This panel closes a small bay in the side of a router's bed. The depot takes it off from outside to change a dust filter behind it. The opening between the frame's tubes is 260 mm wide and 300 mm high. Measured from its centre, four M5 threads sit at ±80 mm across and ±128 mm up, in lugs whose faces stand 5.5 mm outside the tubes. Along the top and bottom edges the lugs leave the outermost 4 mm free to 17 mm behind those faces. The frame is welded, so expect the threads to be up to half a millimetre out of place. It gets knocks, wood dust and careless handling, and 300 are needed a year.

A flat sheet would dent and show a raw edge, so this is a shallow pan: 1.5 mm DC01, laser-cut and folded on all four sides, then powder coated. It measures 256 x 296 mm, which leaves 2 mm all round in the opening.

The flanges make it 14 mm deep. They reach past the lugs' faces into the bay, so no gap shows from the side, and they stay inside the free strip at top and bottom. Each flange ends 4 mm short of the corner. The corners stay open, and nothing has to be welded or ground.

The four holes are 6.6 mm for M5 screws. That gives 0.8 mm of play in every direction, more than the frame's error.

The model, in build123d:

```python
"""Short panel. The cabinet's dust mat is changed through its bay."""

import math
from build123d import *

LEFT, RIGHT = SIDES = (-1, 1)
CLEAR = {3: 3.4, 4: 4.5, 5: 5.5, 6: 6.6, 8: 9.0, 12: 13.5}
THIN = 1.5
BED_L = 3000
LEG_TUBE = (200, 200, 5, 8)
TIE_TUBE = (80, 80, 5, 8)
LEG_W = LEG_TUBE[0]
BAY_L = (BED_L - 3 * LEG_W) / 2
BAY_H = 300
POST_Y = 1100
PANEL_DEEP = 14
PANEL_GAP = 2
PANEL_SCREW_V = 22
SHORT_BAY = (POST_Y + TIE_TUBE[0] / 2, LEG_W + BAY_L)
SHORT_PANEL_W = SHORT_BAY[1] - SHORT_BAY[0] - 2 * PANEL_GAP
SHORT_PANEL_SCREWS = (-80, 80)


def spots(points, z=0):
    return [Pos(x, y, z) for x, y in points]


def bore(places, d, depth):
    with Locations(*places):
        Cylinder(d / 2, depth, align=(Align.CENTER, Align.CENTER, Align.MAX), mode=Mode.SUBTRACT)


def folded(path, plane, start, end, t, hand, within=None, inside=None):
    """Sheet of thickness t, folded along a path in the plane and running from start to end along its normal.
    The path is one face; the metal lies on its left (hand 1) or right (-1). within trims the blank; inside is the bends' radius."""
    points = [plane.offset(start).from_local_coords(p) for p in path]
    legs = [(b - a).normalized() for a, b in zip(points, points[1:])]
    edges, last = [], points[0]
    for corner, a, b in zip(points[1:], legs, legs[1:]):
        turn = a.cross(b).dot(plane.z_dir)
        radius, angle = (inside or t) + t * (turn * hand > 0), math.radians(a.get_angle(b))
        back = radius * math.tan(angle / 2)
        edges += [Edge.make_line(last, corner - a * back), Edge.make_tangent_arc(corner - a * back, a, corner + b * back)]
        last = corner + b * back
    walls = []
    for edge in edges + [Edge.make_line(last, points[-1])]:
        face = Face.extrude(edge, plane.z_dir * (end - start))
        inward = plane.z_dir.cross(edge.tangent_at(0.5)) * hand
        for panel in (face.intersect(within) or ShapeList()).faces() if within else [face]:
            walls.append(Solid.thicken(panel, math.copysign(t, panel.normal_at().dot(inward))))
    add(walls)


def pan(width, height, deep, lip=0):
    """A panel with four flanges; its outer face is z = 0. A lip, if given, stands out behind its -x edge; this panel has none."""
    for plane, span, length, out in ((Plane.XZ, width, height, lip), (Plane.YZ, height, width, 0)):
        reach, start = length / 2 - 2 * THIN - 1, [(-span / 2 - out, -deep)] if out else []
        folded(start + [(-span / 2, -deep), (-span / 2, 0), (span / 2, 0), (span / 2, -deep)], plane, -reach, reach, THIN, -1)


def panel_holes(us):
    return spots([(u, end * (BAY_H / 2 - PANEL_SCREW_V)) for end in SIDES for u in us])


def side_panel(width, us):
    pan(width, BAY_H - 2 * PANEL_GAP, PANEL_DEEP)
    bore(panel_holes(us), CLEAR[6], THIN)


with BuildPart() as part:
    side_panel(SHORT_PANEL_W, SHORT_PANEL_SCREWS)

result = part.part
```
